The base of a bench-top microplate store holds its electrics and carries the whole 79 kg. Millimetres from the bench under its centre: x right, y back, z up.
- Four M6 foot studs: (±285, ±286), seat z 28.
- Deck, 630 wide: underside z 126; M5 at x ±303, y −84, 70, 285.
- Removable cover, 533 wide in front and 630 on top, leaning back 25° above z 100: M4 at (±300, −275 and −122, 126) and (±161, −304, 50).
- Fixed front corners, y −305: C14 inlet (−290.5, z 61), rocker (y −299, z 113, leaning back 25°); D-sub cut-outs (292, z 80 and 42), 6.5 plug (z 60).
- Floor: supply, M3 at (−130 ± 39, −200); board, M3, 140 x 90 about (130, −200); earth studs (−250, −250 and −215); 80 motor port (248, 35); vents.
- Rear, y 305: 290 x 60 hatch about (5, z 78), screws 310 x 40; M12 gland (214, z 80).
- Ethanol wipes; 100 a year.

The pan has to carry the deck on its walls and still leave the front open for service. It is laser-cut and bent from 1.5 mm DC01, welded at the corners, then powder coated against ethanol. The floor is masked round the two earth studs, since the coat would insulate their ring terminals from the steel.

Each foot takes about 79 x 9.81 / 4 = 194 N. The studs stand 30 mm in from the side faces and 19 mm from front and rear, so the load passes into the walls and hardly bends the floor.

The side walls turn inward in 25 mm flanges, which the deck sits on. An M5 thread would get only 1.5 / 0.8 = 1.9 turns in this sheet, so the flanges are pierced for clinch nuts.

Inlet, rocker and serial socket sit on two narrow corner panels that belong to the pan. The cover between them comes off without disturbing that wiring. A lip 32 mm high stiffens the floor's open front edge and takes the two lower cover screws. Reliefs of 4.5 mm keep the bends from tearing at the corners.

The part in FreeCAD (millimetres):

```python
"""Pan. Its four corner seams are welded shut and ground, so the side walls hold the corner panels."""

import math

import FreeCAD as App
import Part
from FreeCAD import Vector

UP = Vector(0, 0, 1)
FRONT = Vector(0, -1, 0)
BACK = Vector(0, 1, 0)
XZ = App.Rotation(Vector(1, 0, 0), 90)
YZ = App.Rotation(Vector(1, 1, 1), 120)
CLEAR = {2: 2.4, 2.5: 2.9, 3: 3.4, 4: 4.5, 5: 5.5, 6: 6.6}
CLINCH = {3: 4.2, 4: 5.4, 5: 6.4}


def grid(dx, dy, about=(0, 0)):
    return [(about[0] + i * dx / 2, about[1] + j * dy / 2) for i in (-1, 1) for j in (-1, 1)]


def pair(x, *ys):
    return [(side * x, y) for side in (-1, 1) for y in ys]


HALF_W, HALF_D, SHEET = 315, 305, 1.5
FOOT_H, PAN_TOP, KNEE, SLOPE = 28, 126, 100, 25
PANEL_X, PAN_FLANGE, LIP_TOP, GAP = 267, 25, 60, 0.4
FLOOR = FOOT_H + SHEET
CORNER_FLANGE = -262
FEET = grid(570, 572)
COVER_SCREWS, FRONT_SCREWS = pair(300, -275, -122), pair(161, 50)
INLET, INLET_PITCH, WELD_NUT_HOLE = (-290.5, 61), 36, 4.5  # IEC 60320 C14 with fuse drawer; weld nuts behind it
SERIAL, SERIAL_PITCH, SERIAL_CUTOUT, SERIAL_HOLE = (292, 80), 25, (20.5, 11.4), 3.2  # nine-pin D-sub, mounted from behind
PLUG, BLANK = (292, 60), (292, 42)
INLET_SCREWS = [(INLET[0] + side * INLET_PITCH / 2, INLET[1]) for side in (-1, 1)]
JACK_SCREWS, BLANK_STUDS = ([(x + side * SERIAL_PITCH / 2, z) for side in (-1, 1)] for x, z in (SERIAL, BLANK))
SWITCH = (App.Placement(Vector(INLET[0], -HALF_D, KNEE), App.Rotation(Vector(1, 0, 0), 90 - SLOPE))
          * App.Placement(Vector(0, 14.5, 0), App.Rotation()))
SUPPLY = (-130, -200)
SUPPLY_PITCH = 78
REAR_GLAND = (214, 80)
HATCH = (5, 78)
HATCH_SIZE = (290, 60)
MOTOR_PORT = 80
HATCH_SCREWS = grid(310, 40, HATCH)
PAN_EARTHS = [(-250, -250), (-250, -215)]
SUPPLY_SCREWS = [(SUPPLY[0] + side * SUPPLY_PITCH / 2, SUPPLY[1]) for side in (-1, 1)]
BOARD = (130, -200)
BOARD_HOLES = (140, 90)
CHASSIS_T = 12
DECK = PAN_TOP + CHASSIS_T
CHASSIS_SCREWS = pair(303, -84, 70, 285)
HOOD_BACK = HALF_D - SHEET
LEAD_SCREW = (248, 35)


def on_z(points, z):
    return [(Vector(x, y, z), UP) for x, y in points]


def on_y(points, y, way):
    return [(Vector(x, y, z), way) for x, z in points]


def holes(places, d, depth):
    return [Part.makeCylinder(d / 2, depth, point, way * -1) for point, way in places]


def block(x, y, z):
    """A box between two values on each axis."""
    return Part.makeBox(*(abs(b - a) for a, b in (x, y, z)), Vector(min(x), min(y), min(z)))


def rounded(points, radii):
    """Face in XY with a radius at each corner."""
    corners = []
    for before, p, after, r in zip(points[-1:] + points[:-1], points, points[1:] + points[:1], radii):
        u, v = (before - p).normalize(), (after - p).normalize()
        half = u.getAngle(v) / 2
        middle = p + (u + v).normalize() * (r / math.sin(half) - r)
        corners.append((p + u * (r / math.tan(half)), middle, p + v * (r / math.tan(half))))
    edges = []
    for (start, middle, end), following, r in zip(corners, corners[1:] + corners[:1], radii):
        if r:
            edges.append(Part.Arc(start, middle, end).toShape())
        edges.append(Part.LineSegment(end, following[0]).toShape())
    return Part.Face(Part.Wire(edges))


def folded(plane, points, t, span):
    """Sheet of thickness t with inside radii of t, left of the line, between two offsets of the plane."""
    outer = [Vector(x, y, 0) for x, y in points]
    way = [(b - a).normalize() for a, b in zip(outer, outer[1:])]
    side = [Vector(-w.y, w.x, 0) for w in way]
    inner = [p + (a + b) * (t / (1 + a.dot(b))) for p, a, b in zip(outer, side[:1] + side, side + side[-1:])]
    bends = len(points) - 2
    radii = [0] + [2 * t] * bends + [0, 0] + [t] * bends + [0]
    sheet = rounded(outer + inner[::-1], radii).extrude(Vector(0, 0, max(span) - min(span)))
    sheet.Placement = App.Placement(plane.multVec(Vector(0, 0, min(span))), plane)
    return sheet


def rectangle(w, h):
    return [Vector(-w / 2, -h / 2, 0), Vector(w / 2, -h / 2, 0), Vector(w / 2, h / 2, 0), Vector(-w / 2, h / 2, 0)]


def cutout(points, radius, place):
    """Cutter for an opening with rounded corners, going down from its placement."""
    tool = rounded(points, [radius] * len(points)).extrude(Vector(0, 0, -2 * SHEET))
    tool.Placement = place
    return tool


def slope(z):
    return -HALF_D + (z - KNEE) * math.tan(math.radians(SLOPE)), z


relief, flange_y = 3 * SHEET, CORNER_FLANGE + GAP
inner_x, inner_y, end_x = HALF_W - relief, HALF_D - relief, HALF_W - SHEET - GAP

half = [(HALF_W, FOOT_H), (HALF_W, PAN_TOP), (HALF_W - PAN_FLANGE, PAN_TOP)]
pan = folded(XZ, [(-x, z) for x, z in half[::-1]] + half, SHEET, (-HALF_D, HALF_D))
pan = pan.cut(block((-HALF_W, HALF_W), (-HALF_D, flange_y), (PAN_TOP - relief, PAN_TOP)))
for side in (-1, 1):
    pan = pan.fuse(block((side * (HALF_W - SHEET), side * HALF_W), (-HALF_D, flange_y - SHEET), (KNEE, PAN_TOP)))
pan = pan.removeSplitter()
corners = [Vector(-HALF_W, y, z) for y, z in (slope(KNEE), slope(DECK), (-HALF_D, DECK))]
pan = pan.cut(Part.Face(Part.makePolygon(corners + corners[:1])).extrude(Vector(2 * HALF_W, 0, 0)))
for side in (-1, 1):
    pan = pan.cut(block((-HALF_W, HALF_W), (side * inner_y, side * HALF_D), (FOOT_H, FOOT_H + relief)))

for sheet in (
    folded(YZ, [(0, FOOT_H), (HALF_D, FOOT_H), (HALF_D, PAN_TOP - relief)], SHEET, (-inner_x, inner_x)),
    block((-end_x, end_x), (HALF_D - SHEET, HALF_D), (FOOT_H + relief, PAN_TOP - relief)),
    block((-HALF_W + PAN_FLANGE + GAP, HALF_W - PAN_FLANGE - GAP), (HALF_D - SHEET, HALF_D), (KNEE, PAN_TOP)),
    folded(YZ, [(-HOOD_BACK, LIP_TOP), (-HOOD_BACK, FOOT_H), (0, FOOT_H)], SHEET, (-PANEL_X + 2, PANEL_X - 2)),
):
    pan = pan.fuse(sheet).removeSplitter()

for side in (-1, 1):  # the corner panels, and reliefs beside the lip
    panel = [(CORNER_FLANGE, PAN_TOP), slope(PAN_TOP), slope(KNEE), (-HALF_D, FOOT_H + relief)]
    pan = pan.fuse(folded(YZ, panel, SHEET, (side * PANEL_X, side * end_x)))
    pan = pan.fuse(folded(YZ, [panel[-1], (-HALF_D, FOOT_H), (0, FOOT_H)], SHEET, (side * PANEL_X, side * inner_x)))
    pan = pan.removeSplitter()
    pan = pan.cut(block((side * (PANEL_X - 2), side * PANEL_X), (-HALF_D, -inner_y + SHEET), (FOOT_H, KNEE)))

tools = []
for places, d in ((on_z(CHASSIS_SCREWS, PAN_TOP), CLINCH[5]), (on_z(COVER_SCREWS, PAN_TOP), CLINCH[4]),
                  (on_y(FRONT_SCREWS, -HOOD_BACK, FRONT), CLINCH[4]), (on_z(FEET, FLOOR), CLEAR[6]),
                  (on_z(grid(*BOARD_HOLES, BOARD), FLOOR), CLINCH[3]), (on_z(SUPPLY_SCREWS, FLOOR), CLEAR[3]),
                  (on_z(PAN_EARTHS, FLOOR), 4), (on_y([REAR_GLAND], HALF_D, BACK), 12.3), (on_y([PLUG], -HALF_D, FRONT), 6.5),
                  (on_y(INLET_SCREWS, -HALF_D, FRONT), WELD_NUT_HOLE), (on_y(JACK_SCREWS + BLANK_STUDS, -HALF_D, FRONT), SERIAL_HOLE),
                  (on_y(HATCH_SCREWS, HALF_D, BACK), CLINCH[4]), (on_z([LEAD_SCREW], FLOOR), MOTOR_PORT)):
    tools += holes(places, d, 2 * SHEET)

w, h = SERIAL_CUTOUT
taper = h / math.tan(math.radians(80))
port = [Vector(-w / 2 + taper, -h / 2, 0), Vector(w / 2 - taper, -h / 2, 0), Vector(w / 2, h / 2, 0), Vector(-w / 2, h / 2, 0)]
for x, z in (SERIAL, BLANK):
    tools.append(cutout(port, 2, App.Placement(Vector(x, -HALF_D, z), XZ)))
tools.append(cutout(rectangle(27.5, 31.5), 2, App.Placement(Vector(INLET[0], -HALF_D, INLET[1]), XZ)))
tools.append(cutout(rectangle(*HATCH_SIZE), 8, App.Placement(Vector(HATCH[0], HOOD_BACK, HATCH[1]), XZ)))
tools.append(cutout(rectangle(19.2, 12.9), 0, SWITCH))

slot = Part.Wire([
    Part.LineSegment(Vector(2, -13, 0), Vector(2, 13, 0)).toShape(),
    Part.Arc(Vector(2, 13, 0), Vector(0, 15, 0), Vector(-2, 13, 0)).toShape(),
    Part.LineSegment(Vector(-2, 13, 0), Vector(-2, -13, 0)).toShape(),
    Part.Arc(Vector(-2, -13, 0), Vector(0, -15, 0), Vector(2, -13, 0)).toShape(),
])
vent = Part.Face(slot).extrude(Vector(0, 0, -2 * SHEET))
tools += [vent.translated(Vector(x, y, FLOOR)) for y in (-130, 100) for x in range(-180, 181, 30)]  # vents

result = pan.cut(tools).removeSplitter()
Part.show(result)
```
